- Links the two webs of a small built-up crankshaft and carries the connecting rod.
- Webs: plated plastic, 10.5 mm thick, each with a reamed 6.5 mm hole. They must end up 11 mm apart without measuring.
- Rod: one-piece eye, 10.6 mm wide, bore 8.2 mm; it has to pass over one end of the pin.
- The joints must hold for good, with no loose parts.
- Worst load: 3 N m of bending at the webs' inner faces, from a hand leaning on the crank handle.
- Used in a dry classroom, in view. 5,000 needed each year.

The rod's eye is in one piece, so nothing on the pin may be thicker than its running part. That part is 8 mm, with 0.2 mm of play in the eye, and 11 mm long, which leaves the eye 0.4 mm sideways. Both ends step down to 6.52 mm over 10.5 mm. The steps are the shoulders that stop the webs, so pressing home sets the gap.

The ends are finely knurled to grip the plastic, at most 6.7 mm over the knurl, so the rod still slips over them. A short taper at each tip starts the pin straight.

Bending is worst at the step: 3,000 N mm / 27 mm³ = 111 MPa, easy for steel. Free-cutting 11SMnPb30 is turned from 8 mm bar, and 5 µm of nickel keeps it bright.

CAD program (OpenSCAD, mm):

```openscad
// Crankpin. The rod passes over its ends; its shoulders space the webs.

$fn = 96;

SHAFT_D = 8;
PRESS_D = 6.5;
PRESS_TIGHT = 0.02;
WEB_X = 5.5;
WEB_T = 10.5;

// A solid of revolution about z from [radius, z] corners.
module turned(profile) {
    rotate_extrude() polygon(profile);
}

// [radius, z] from the tip to the shoulder that stops it in a web.
function pressed_end() =
    let (r = (PRESS_D + PRESS_TIGHT) / 2)  // finely knurled, to 6.7 at most
    [[r - 0.4, 0], [r, 0.8], [r, WEB_T], [SHAFT_D / 2, WEB_T]];

length = 2 * (WEB_X + WEB_T);
end = pressed_end();

turned([
    [0, 0],
    each end,
    for (i = [len(end) - 1 : -1 : 0]) [end[i][0], length - end[i][1]],
    [0, length]
]);
```
